- The last gear of a toy's drive: it sits on the lower end of an upright shaft and turns a road wheel beside it.
- Datum: the shaft's axis, and the underside of the disc above, depths measured down in millimetres.
- The shaft's end is 1.5 across, plain and round, from a shoulder at depth 0.1 to its tip at 3.2. The gear must turn with it and is fitted from below.
- The disc above swivels freely of the shaft and must not be rubbed. Nothing but this gear keeps it from dropping out when the toy is lifted off the floor.
- Road wheel: level axis at depth 6.65, with 16 face teeth of module 0.5, 20 degrees, at depths 1.95 to 2.8. The floor between them is 4.55 from the shaft's axis. Equal speed.
- A wall surrounds the gear at 4.85 radius. A 2 mm axle crosses below, its top at depth 5.65.
- 450 rpm; up to 29 mN m if the wheel is held. Open to floor dust.
- 200,000 a year.

Equal speed with 16 face teeth means 16 teeth here, 8 mm across the pitch circle. The teeth are cut short, 0.8 of a module, so their tips stand at 4.4 mm: 0.15 mm off the floor between the face teeth and 0.45 mm inside the wall. They run from depth 1.2 to 3.2, well past both ends of the mating teeth, so small errors in height do not matter.

Injection-moulded acetal copes with dust and little grease. With the wheel held, the tooth force is 29 / 4 = 7.3 N.

The bore is 1.45 mm, a press fit on the 1.5 mm plain end. A 3.9 mm hub above the teeth gives it 3.1 mm of length. The hub comes up to the shaft's shoulder, so the press stops at the right height without a gauge, 0.1 mm below the swivelling disc. The gear then ends flush with the shaft's tip. The lead-in is at the top, where the shaft enters.

On a plain end the fit does not surely carry the torque. New, it presses with about 53 MPa over 2.7 mm, the lead-in and the shaft's point left out. With a friction of 0.15 it holds 53 × π × 1.5 × 2.7 × 0.15 × 0.75 = 76 mN m. Acetal relaxes, and at a third of that pressure, after some years, 25 mN m are left: 4 short of the 29 with the wheel held. So the shaft's designer is asked for a straight knurl on this end: 16 crests, 1.6 mm across them, 2 mm long from just below the shoulder. The 1.65 mm mouth of the lead-in admits it, and the plain millimetre left at the tip guides the gear on straight. The crests stand 0.05 mm above the plain end and bite into the bore. Without any friction, 29 mN m puts 29 / 0.775 = 37 N on 16 × 2 × 0.05 = 1.6 mm² of their flanks: 23 MPa, about a third of acetal's yield stress. The knurl belongs to the shaft, so the model below, of the gear alone, doesn't show it.

The model, in build123d:

```python
"""Well gear. Z runs up from the floor on the shaft's axis; the underside of the disc above, from which depths are measured, is at CARRIER_Z."""

import math
from build123d import *

DRAFT = 0.75
CARRIER_Z = 12.9
PLAY = 0.1
PRESS = 0.05
MODULE = 0.5
PRESSURE = 20
BACKLASH = 0.12
STUB = 0.8  # addendum of a gear that runs on face teeth, in modules
ON_CROWN = (STUB, 1.25, BACKLASH / 2)
WELL_TEETH = 16
SHAFT_END_D = 1.5  # plain; the knurl asked for stands 1.6 across the crests
FACE, GAP = 1.8, 0.2  # together the length of the teeth
WELL_GEAR_Z = 9.7
ON_Z = Align.CENTER, Align.CENTER, Align.MIN


def boss(places, d, root, tip, mode=Mode.ADD, draft=DRAFT):
    """Round posts or holes from the height root to the height tip, d across at the tip."""
    height = abs(tip - root)
    radii = (d / 2 + height * math.tan(math.radians(draft)), d / 2)
    with Locations(*[(x, y, min(root, tip)) for x, y in places]):
        if draft:
            Cone(*(radii if tip > root else radii[::-1]), height, align=ON_Z, mode=mode)
        else:
            Cylinder(d / 2, height, align=ON_Z, mode=mode)


def bore(places, d, z0, z1):
    boss(places, d, z0, z1, Mode.SUBTRACT, draft=0)


def lead_in(places, d, z, way, size=0.25):
    """Chamfers the mouths of holes that run up (way 1) or down (-1) from the height z."""
    boss(places, d - 0.2, z - way * 0.1, z + way * (size + 0.1), Mode.SUBTRACT, draft=45)


def tooth_angle(teeth, shift, radius, thinned=BACKLASH / 2):
    """Half the angle that an involute tooth takes at that radius."""
    def involute(angle):
        return math.tan(angle) - angle
    pressure, pitch = math.radians(PRESSURE), MODULE * teeth / 2
    thick = MODULE * (math.pi / 2 + 2 * shift * math.tan(pressure)) - thinned
    return thick / 2 / pitch + involute(pressure) - involute(math.acos(min(pitch * math.cos(pressure) / radius, 1)))


def spur(teeth, z0, z1, shift, form, turn=0):
    """Involute teeth between two heights; with turn 0 a tooth points along X, with 0.5 a gap."""
    pitch, (addendum, dedendum, thinned) = MODULE * teeth / 2, form
    root, tip, base = pitch + MODULE * (shift - dedendum), pitch + MODULE * (shift + addendum), pitch * math.cos(math.radians(PRESSURE))
    foot = base if base > root + 0.1 else root

    def at(k, radius, side):
        angle = 2 * math.pi * (k + turn) / teeth + side * tooth_angle(teeth, shift, radius, thinned)
        return radius * math.cos(angle), radius * math.sin(angle)
    with BuildSketch(Plane.XY.offset(z0)) as outline:
        with BuildLine():
            for k in range(teeth):
                ThreePointArc(at(k, foot, -1), at(k, (foot + tip) / 2, -1), at(k, tip, -1))
                Line(at(k, tip, -1), at(k, tip, 1))
                ThreePointArc(at(k, tip, 1), at(k, (foot + tip) / 2, 1), at(k, foot, 1))
                Polyline(at(k, foot, 1), *([at(k, root, 1), at(k + 1, root, -1)] if foot > root else []), at(k + 1, foot, -1))
        make_face()
    extrude(outline.sketch, z1 - z0)


with BuildPart() as gear:
    spur(WELL_TEETH, WELL_GEAR_Z, WELL_GEAR_Z + FACE + GAP, 0, ON_CROWN)
    boss([(0, 0)], SHAFT_END_D + 2.4, WELL_GEAR_Z, CARRIER_Z - PLAY, draft=0)
    bore([(0, 0)], SHAFT_END_D - PRESS, WELL_GEAR_Z, CARRIER_Z)
    lead_in([(0, 0)], SHAFT_END_D - PRESS, CARRIER_Z - PLAY, -1, 0.1)

result = gear.part
```
